- Two of these carry a refrigerator's door handle. Each holds a lever that turns on an upright pin and drives a sliding pusher, which presses the door off the cabinet.
- Datum: pin axis, at the lever's mid-height, 35 mm ahead of the door's face. x runs toward the door's middle.
- Door screws: two M4, at x = 5 mm, 6 mm above and below.
- The door's face is flat only from x = −1.4 mm inward. Outward it rounds off, at a radius of 10.6 mm, to the door's side at x = −12 mm.
- The 4 mm pin is fixed in the lever and turns here. The lever is a channel, 34 mm high outside and 28.5 to 29 mm inside. Its front wall's inner face is 7.5 mm ahead of the axis, its open edges 6.7 mm behind.
- The lever needs a rest, and a stop after 24°.
- The pusher slides 7.3 mm toward the door, at x = −19 to −7.4 mm. It is 29 mm high inside. Its outer wall's inner face is at x = −16.5 mm, and two lips, 20 mm apart, begin at x = −13.5 mm. Its return spring, 5.6 mm thick, is at x = −10.6 mm and shortens from 23 to 15.7 mm.
- Load: 30 N at the bar, 39 mm from the axis; 182,500 openings.
- 24,000 a year.

Pivot, rest, stop and slide must stay in line with each other, so one moulding holds them all. Glass-filled PA6 is stiff enough and wears well.

- **Lugs.** Two lugs, about 2.7 mm thick and 27.4 mm over their outsides, fit inside the lever. The pin's hole is drilled to 4.2 mm after moulding, so both lugs line up. Their noses reach 7.5 mm forward, where the lever's front wall comes to rest.
- **Stop.** Two ribs stand out to the lever's full height and meet its open edges at 24°. The bar is then 33.6 mm out and the contact 10.4 mm: 30 × 33.6 / 10.4 = 97 N, shared by both. The ribs end over the door's rounded edge, 0.5 to 1.6 mm clear of it, so the lugs' walls carry them in shear: 97 / (2 × 2.3 × 24.6) = 0.9 MPa, which is little for this PA6. The base then bears on the edge of the door's flat, and the two screws hold it with 30 × 35 / 6.4 = 164 N, little for M4.
- **Rail.** A T-shaped rail, 18.5 mm long, guides the pusher and keeps it from falling off sideways.
- **Spring bore.** 6.4 mm wide and 15.7 mm deep, it just takes the spring at full travel.
- **Coring.** A pocket leaves walls of about 2.3 to 3.4 mm and gives a driver access to the screws.

The model, in FreeCAD:

```python
"""Handle base. Two lugs carry the pivot, and their noses are the lever's rest; two ribs end its pull; a T-rail guides the pusher"""

import math
import FreeCAD as App
import Part
from FreeCAD import Vector

DRAFT = 0.5
DOOR_FRONT = -60
PIVOT = (-284, -95)
PIVOT_D = 4
ARM_H = 34
PULL = 24
ARM_SEAM = 6.7
ARM_FRONT = -10
ARM_WALL = 2.5
BASE_XS, BASE_HALF, BASE_SCREW = (-7, 12), 14, (5, 6)
BASE_Y = DOOR_FRONT - PIVOT[1]
PUSH = 7.3
RETURN_X = -10.6
RETURN_D = 5.6
RETURN_L = 23


def tan(degrees):
    return math.tan(math.radians(degrees))


def rect(y, u0, u1, v0, v1, r=0):
    """A rectangular wire across y, from u0 to u1 in x and v0 to v1 in z; r rounds its corners."""
    def p(u, v):
        return Vector(u, y, v)

    if not r:
        return Part.makePolygon([p(u0, v0), p(u1, v0), p(u1, v1), p(u0, v1), p(u0, v0)])
    k = r * (1 - math.sqrt(0.5))
    return Part.Wire([
        Part.LineSegment(p(u0 + r, v0), p(u1 - r, v0)).toShape(),
        Part.Arc(p(u1 - r, v0), p(u1 - k, v0 + k), p(u1, v0 + r)).toShape(),
        Part.LineSegment(p(u1, v0 + r), p(u1, v1 - r)).toShape(),
        Part.Arc(p(u1, v1 - r), p(u1 - k, v1 - k), p(u1 - r, v1)).toShape(),
        Part.LineSegment(p(u1 - r, v1), p(u0 + r, v1)).toShape(),
        Part.Arc(p(u0 + r, v1), p(u0 + k, v1 - k), p(u0, v1 - r)).toShape(),
        Part.LineSegment(p(u0, v1 - r), p(u0, v0 + r)).toShape(),
        Part.Arc(p(u0, v0 + r), p(u0 + k, v0 + k), p(u0 + r, v0)).toShape(),
    ])


def prism(start, end, u0, u1, v0, v1, r=0):
    """A rectangle extruded along y from start to end and narrowing by the draft."""
    d = abs(end - start) * tan(DRAFT)
    return Part.makeLoft([
        rect(start, u0, u1, v0, v1, r),
        rect(end, u0 + d, u1 - d, v0 + d, v1 - d, r and r - d),
    ], True, True)


RAIL_FRONT = ARM_SEAM + ARM_WALL + PUSH

x0, x1 = BASE_XS
rest = ARM_FRONT + ARM_WALL
stop = ARM_SEAM / math.cos(math.radians(PULL)) - (x0 + 0.2) * tan(PULL)

part = prism(BASE_Y, rest, x0, x1, -BASE_HALF, BASE_HALF)

points = [(x0 - 1, BASE_Y), (x0 - 1, stop), (-5, -5), (7, -5), (9, rest), (x1, rest), (x1, BASE_Y)]
outline = Part.makePolygon([Vector(x, y, -ARM_H) for x, y in points + points[:1]])
side = Part.Face(outline).extrude(Vector(0, 0, 2 * ARM_H))
nose = [e for e in side.Edges if (e.CenterOfMass - Vector(-5, -5, 0)).Length < 0.01]
part = part.common(side.makeFillet(4.5, nose)).removeSplitter()

tips = [e for e in part.Edges if e.CenterOfMass.y < rest + 0.01 and abs(e.CenterOfMass.z) > 1]
part = part.makeChamfer(0.7, tips)  # clears the lever's round corners

part = part.cut(prism(rest, stop, x0 - 2, x1 + 2, -11, 11))
part = part.cut(prism(stop, BASE_Y - 3, x0 + ARM_WALL, x1 - ARM_WALL, -10.8, 10.8, 1))
part = part.fuse(prism(BASE_Y, stop, x0, x0 + ARM_WALL, -ARM_H / 2, ARM_H / 2)).removeSplitter()
part = part.fuse([
    prism(BASE_Y, RAIL_FRONT, -16.3, -13.8, -BASE_HALF, BASE_HALF),
    prism(BASE_Y, RAIL_FRONT, -15, x0 + 1, -5.2, 5.2),
]).removeSplitter()

depth = ARM_SEAM + ARM_WALL + RETURN_L - RAIL_FRONT
radius = (RETURN_D + 0.8) / 2
part = part.cut(Part.makeCone(radius, radius - depth * tan(DRAFT), depth, Vector(RETURN_X, RAIL_FRONT, 0), Vector(0, 1, 0)))
for s in (-1, 1):
    part = part.cut(Part.makeCylinder(4.5 / 2, 3, Vector(BASE_SCREW[0], BASE_Y - 3, s * BASE_SCREW[1]), Vector(0, 1, 0)))
part = part.cut(Part.makeCylinder((PIVOT_D + 0.2) / 2, 2 * ARM_H, Vector(0, 0, -ARM_H)))

result = part.removeSplitter()
Part.show(result)
```
